Datum: the wall's lower front corner, outside face.
- Closes the left side of a dust- and spray-proof hull between two tracks.
- Meets a folded 3 mm sheet: 1,440 long, 256 high, its top front corner cut off at 45 degrees over 56 mm, outside bends of radius 6. That sheet brings its own 40 mm lips at nose and rear.
- Drive bearing 98 back, 75 up: 100 mm spigot, four M12 on a 120 circle at 45 degrees, with a clamping plate inside. Up to 15 kN.
- Track frame: M10 screws at 249, 337, 676, 764, 956 and 1,044 back, each at 23 and 69 up.
- Lid: a 32 mm wide seal all round, and two screw bosses with 11.9 mm spigots at 526 and 972 back, 22 inward.
- The track runs 22 mm outside.
- 100 a year.

The wall has to close the hull, clamp a bearing and give the lid's seal a seat. One 3 mm S235 sheet does all three: laser-cut, folded once, then welded along the neighbour's profile and powder coated.

The top edge folds inward as a 40 mm lip. Its bend takes 6 mm, which leaves 34 flat for the 32 mm seal. The lip runs only from 96 to 1,400 mm, where the other sheet's lips take over, and a 3 mm slit at each end frees the fold. The slits are 8 mm deep, so each, left open, lets dust and spray in through a hole of 3 x 5 mm under the other sheet's 3 mm lip. The seam weld therefore runs on over both slits and fills them. There it is ground flush before coating, so that no bead stands in the lid's way. The model shows the sheet before welding, with both slits open.

The bearing's opening is 101.5 mm, so that the bearing can be shifted into line before it is tightened. Round holes for the M12 screws would leave slivers 2.5 mm wide beside it, so the screws pass in notches that run out of the opening. Flange and inner plate clamp the wall around them. The twelve frame holes are 11 mm, clear of M10.

The model, in FreeCAD:

```python
"""Left hull side. x runs rearward, y up; the lip folds inward."""

import FreeCAD as App
import Part
from FreeCAD import Vector

SIDES = (-1, 1)
SHEET = 3
BEND_R = 3  # inside, on all folds
FOLD = SHEET + BEND_R
RELIEF = (3, 8)  # slit at the end of a fold, wide and deep; drawn open, filled by the seam weld and ground flush
CLEAR = {3: 3.4, 4: 4.5, 5: 5.5, 6: 6.6, 8: 9, 10: 11, 12: 13.5}
DRIVE_Y, DRIVE_Z = 98, 262
HULL_W, HULL_L, HULL_H, BELLY_Z = 540, 1440, 256, 187
NOSE, LIP = 56, 40  # the 45 degree slope; the flange round the opening
HULL_X = HULL_W / 2
DECK_BOLT_X, DECK_BOLT_Y = 248, [80 + 446 * k for k in range(4)]
GASKET_GAP = 3.5
LIP_BOSS = (6, 12, 12, SHEET + GASKET_GAP, 18, 20)
POST_Y = (293, 720, 1000)  # the middle of each group of four frame screws
FLANGE_BOLTS = [(a * 44, h) for a in SIDES for h in (20, 66)]  # along, and above the floor
UNIT_PCD = 120
UNIT_SPIGOT = (100, 10)
WALL_HOLE = UNIT_SPIGOT[0] + 1.5

Z = Vector(0, 0, 1)


def fold_section(start, end, height):
    """The section of a flange that is folded square off a sheet's edge; the sheet lies to the left of start to end."""
    out = (end - start).cross(Z).normalize()

    def at(u, z):
        return start + out * u + Z * z

    c = 0.5 ** 0.5
    return Part.Face(Part.Wire([
        Part.Arc(at(0, 0), at(FOLD * c, FOLD - FOLD * c), at(FOLD, FOLD)).toShape(),
        Part.LineSegment(at(FOLD, FOLD), at(FOLD, height)).toShape(),
        Part.LineSegment(at(FOLD, height), at(BEND_R, height)).toShape(),
        Part.LineSegment(at(BEND_R, height), at(BEND_R, FOLD)).toShape(),
        Part.Arc(at(BEND_R, FOLD), at(BEND_R * c, FOLD - BEND_R * c), at(0, SHEET)).toShape(),
        Part.LineSegment(at(0, SHEET), at(0, 0)).toShape(),
    ]))


def slot(length, width):
    """A slot cutter through the sheet, along x; length is between the end centres."""
    a, r = length / 2, width / 2
    return Part.Face(Part.Wire([
        Part.LineSegment(Vector(-a, -r, 0), Vector(a, -r, 0)).toShape(),
        Part.Arc(Vector(a, -r, 0), Vector(a + r, 0, 0), Vector(a, r, 0)).toShape(),
        Part.LineSegment(Vector(a, r, 0), Vector(-a, r, 0)).toShape(),
        Part.Arc(Vector(-a, r, 0), Vector(-a - r, 0, 0), Vector(-a, -r, 0)).toShape(),
    ])).extrude(Z * SHEET)


front, rear = NOSE + LIP, HULL_L - LIP

outline = [(0, 0), (HULL_L, 0), (HULL_L, HULL_H), (NOSE, HULL_H), (0, HULL_H - NOSE), (0, 0)]
wall = Part.Face(Part.makePolygon([Vector(x, y, 0) for x, y in outline])).extrude(Z * SHEET)
corners = [e for e in wall.Edges if abs(e.CenterOfMass.z - SHEET / 2) < 1e-6]
wall = wall.makeFillet(FOLD, corners)

wall = wall.cut(Part.makeBox(rear - front, 2 * FOLD, SHEET, Vector(front, HULL_H - FOLD, 0)))
for x in (front - RELIEF[0], rear):
    wall = wall.cut(Part.makeBox(RELIEF[0], 2 * RELIEF[1], SHEET, Vector(x, HULL_H - RELIEF[1], 0)))

drive = Vector(DRIVE_Y, DRIVE_Z - BELLY_Z, 0)
wall = wall.cut(Part.makeCylinder(WALL_HOLE / 2, SHEET, drive))
for turn in (45, 135):  # the bolts pass in notches, since holes would leave slivers; bearing and seal plate clamp the wall between them
    notch = slot(UNIT_PCD, CLEAR[12])
    notch.rotate(Vector(0, 0, 0), Z, turn)
    notch.translate(drive)
    wall = wall.cut(notch)

for y in POST_Y:
    for u, h in FLANGE_BOLTS:
        wall = wall.cut(Part.makeCylinder(CLEAR[10] / 2, SHEET, Vector(y + u, SHEET + h, 0)))

start, end = Vector(rear, HULL_H - FOLD, 0), Vector(front, HULL_H - FOLD, 0)
lip = fold_section(start, end, LIP).extrude(end - start)
for y in DECK_BOLT_Y[1:-1]:
    lip = lip.cut(Part.makeCylinder(LIP_BOSS[2] / 2, SHEET, Vector(y, HULL_H, HULL_X - DECK_BOLT_X), Vector(0, -1, 0)))

result = wall.fuse(lip).removeSplitter()
Part.show(result)
```
